This part is the floor of a 230 kg greenhouse robot's equipment bay and the roof of the chain space on either side. 40 a year. Datum: the robot's middle, z from the ground.

- Welds to sides at x ±297 and ends at y ±529. The ends' 28 mm flanges turn inward at z 360.
- Chains need x 245 to 297 free up to z 347.
- A 440 x 300 mm, 23 kg battery stands at y 225; a 460 x 290 mm panel lies at y -215. Both can close openings.
- Gearmotors bolt to the bay's sides at y 0, z 287: four M6 on a 72 mm square, 68 mm opening. Welded doublers back them.
- Chain idlers slide on M8 bolts at y ±200, z 245 to 312.
- A lid seats at z 360, with M5 screws at x ±272.
- Axle units hang under z 222 from M8 bolts at x ±135, y ±420 and ±500. The inner pairs pull 1.9 kN, shared by a welded stiffener.
- Battery straps are held by M6 screws at x ±196, y 58 and 392. M5 screws from below go into the panel's own threads at x ±208, y -345 and -85.
- Covers under the chains hang from M5 screws at x ±226, y ±45 and ±460.
- Cables pass the floor in 26 mm grommet holes at x ±95, y -452 and at x -95, y 452.
- Damp air; water must drain.

Floor, bay walls and chain roofs can be one sheet. I fold 2 mm S235 into a hat section, 594 mm wide and 1,058 mm long. Four bends replace four long weld seams, and the upright walls stiffen the floor between the ends.

The walls' outer faces stand at x ±240. That leaves 476 mm inside for the battery and 5 mm to the chain space. The outer shelves top out at z 360, where the lid seats. Both ends are notched there to pass the end plates' flanges.

Two windows, 360 x 250 and 400 x 240 mm, lie under the battery and the panel, which shut them with at least 25 mm of overlap. They save 2.9 kg.

All holes and idler slots are laser-cut with the outline. Where a screw must hold in 2 mm sheet, the hole takes a clinch nut. Six 9 mm holes drain the floor. The long cut edges are broken 0.3 mm.

The model, in build123d:

```python
"""Floor pan. A hat section: the equipment bay, and the roofs of both chain wells."""

from types import SimpleNamespace
from build123d import *

CLEAR = {2.5: 2.9, 3: 3.4, 4: 4.5, 5: 5.5, 6: 6.6, 8: 9, 10: 11}
CLINCH = {4: (5.4, 7.9, 2), 5: (6.4, 8.7, 2), 6: (8.7, 11, 4)}  # hole, body, height
SHEET_BREAK = 0.3


def grid(xs, ys):
    return [(x, y) for x in xs for y in ys]


def both(value, about=0):
    return (about - value, about + value)


HALF_WIDTH = 300
END_Y = 532
FLOOR_Z = 222
WAIST_Z = 360
SIDE_T = 3
END_T = 3
PAN_T = 2
BEND_R = 4
INNER = HALF_WIDTH - SIDE_T
END_FLANGE = 28
WELL_X = 240  # wall between equipment bay and chain well
FLOOR_TOP, FLOOR_DRAINS = FLOOR_Z + PAN_T, grid(both(205), (-510, 0, 510))
LID_SCREWS = grid(both(272), (-35, 230, 480))
COVER_SCREWS = grid((WELL_X - 14,), (45, 460))
COVER_NUTS = [(sx * x, sy * y) for x, y in COVER_SCREWS for sx, sy in grid(both(1), both(1))]
MOTOR = SimpleNamespace(z=287, flange=90, plate=12, body=80, long=212, shaft=20, nose=46, bolts=grid(both(36), both(36)), screw=6, screw_l=20, window=68)
IDLER = SimpleNamespace(teeth=14, y=200, z=250, slot=(245, 312), bearing=(16, 40, 18.3))
NOSE_BOLTS = grid(both(135), (-500, -420))
BATTERY = (440, 300, 122)
BATTERY_Y = 225
STRAP_X = 196
STRAP_SCREWS = grid(both(STRAP_X), both(BATTERY[1] / 2 + 17, BATTERY_Y))
FLOOR_WINDOWS = [(both(180), both(125, BATTERY_Y)), (both(200), (-335, -95))]  # shut by the battery and the panel
PANEL_Y = -215
PANEL_SCREWS = grid(both(208), both(130))
FLOOR_GROMMETS = [(-95, -452), (95, -452), (-95, 452)]
GROMMET_HOLE = 26
CENTRED_DOWN = (Align.CENTER, Align.CENTER, Align.MAX)
CUT = Mode.SUBTRACT


def above(z):
    """A face that looks up at z; holes are sunk against the way that a face looks."""
    return Pos(0, 0, z)


def on(face, spots):
    return [face * Pos(*spot) for spot in spots]


def east(x):
    """The face that looks along +X; its spots are (y, z)."""
    return Plane.YZ.offset(x).location


def drill(places, d, depth):
    with Locations(*places):
        Cylinder(d / 2, depth, align=CENTRED_DOWN, mode=CUT)


def block(xs, ys, zs, r=0, face=Location(), mode=Mode.ADD):
    """A box between the given bounds, its upright edges rounded by r."""
    with BuildSketch(Plane(face * Pos(sum(xs) / 2, sum(ys) / 2, zs[0]))) as plan:
        RectangleRounded(xs[1] - xs[0], ys[1] - ys[0], r) if r else Rectangle(xs[1] - xs[0], ys[1] - ys[0])
    extrude(plan.sketch, zs[1] - zs[0], mode=mode)


def outline(points, plane=Plane.XY):
    """A closed sketch through (x, y) or (x, y, corner radius)."""
    with BuildSketch(plane) as sketch:
        corners = [point[:2] for point in points]
        turn = sum(a[0] * b[1] - a[1] * b[0] for a, b in zip(corners, corners[1:] + corners[:1]))
        Polygon(*(corners if turn > 0 else corners[::-1]), align=None)
        for point in points:
            if len(point) > 2:
                fillet(sketch.vertices().sort_by_distance((*point[:2], 0))[0], point[2])
    return sketch.sketch


def folded(line, thickness, radius, plane):
    """The section of a bent sheet: line is one of its faces, and the metal lies to the left of it."""
    ways = [(Vector(*b) - Vector(*a)).normalized() for a, b in zip(line, line[1:])]
    near, far = [], []
    for point, a, b in zip(line, ways[:1] + ways, ways + ways[-1:]):
        shift, bend = (a + b) * (thickness / (1 + a.dot(b))), a.cross(b).Z
        radii = [] if abs(bend) < 1e-9 else [radius + thickness, radius][::1 if bend > 0 else -1]
        near.append((*point, *radii[:1]))
        far.append((point[0] - shift.Y, point[1] + shift.X, *radii[1:]))
    return outline(near + far[::-1], plane)


def break_edges(sheet, over, size, where=lambda edge: True):
    """Breaks a sheet's cut edges that are longer than over, on both faces; size 0 leaves them as cut. Holes for screws and clinch nuts come later and stay square."""
    if size:
        beside = {edge: [] for edge in sheet.edges()}
        for face in sheet.faces():
            for edge in face.edges():
                beside[edge].append(face.normal_at(edge @ 0.5))
        chamfer([edge for edge, (a, b) in beside.items() if abs(a.dot(b)) < 0.01 and edge.length > over + 0.01 and where(edge)], size)


def idler_slots(face, thickness):
    r = CLEAR[8] / 2
    for y in both(IDLER.y):
        block(both(r, y), (IDLER.slot[0] - r, IDLER.slot[1] + r), (0, thickness), r - 0.001, face, CUT)


edge = SHEET_BREAK

reach, inside = END_Y - END_T, WELL_X - PAN_T
with BuildPart() as pan:
    line = [(-INNER, WAIST_Z - PAN_T), (-WELL_X, WAIST_Z - PAN_T), (-WELL_X, FLOOR_Z), (WELL_X, FLOOR_Z), (WELL_X, WAIST_Z - PAN_T), (INNER, WAIST_Z - PAN_T)]
    extrude(folded(line, PAN_T, BEND_R, Plane.XZ), reach, both=True)
    for ys in ((-reach, -END_Y + END_FLANGE + 1), (END_Y - END_FLANGE - 1, reach)):
        block(both(INNER), ys, (WAIST_Z - 14, WAIST_Z), mode=CUT)
    for xs, ys in FLOOR_WINDOWS:
        block(xs, ys, (FLOOR_Z, FLOOR_TOP), 15, mode=CUT)
    break_edges(pan, PAN_T, edge)
    for x in (-WELL_X, inside):
        drill([east(x + PAN_T) * Pos(0, MOTOR.z)], MOTOR.window, PAN_T)
        drill(on(east(x + PAN_T) * Pos(0, MOTOR.z), MOTOR.bolts), CLEAR[MOTOR.screw], PAN_T)
        idler_slots(east(x), PAN_T)
    floor = above(FLOOR_TOP)
    drill(on(floor, NOSE_BOLTS) + on(floor * Rot(0, 0, 180), NOSE_BOLTS), CLEAR[8], PAN_T)
    drill(on(floor, STRAP_SCREWS), CLINCH[6][0], PAN_T)
    drill(on(floor, COVER_NUTS), CLINCH[5][0], PAN_T)
    drill(on(floor * Pos(0, PANEL_Y), PANEL_SCREWS), CLEAR[5], PAN_T)
    drill(on(floor, FLOOR_GROMMETS), GROMMET_HOLE, PAN_T)
    drill(on(floor, FLOOR_DRAINS), CLEAR[8], PAN_T)
    drill(on(above(WAIST_Z), LID_SCREWS), CLINCH[5][0], PAN_T)

result = pan.part
```
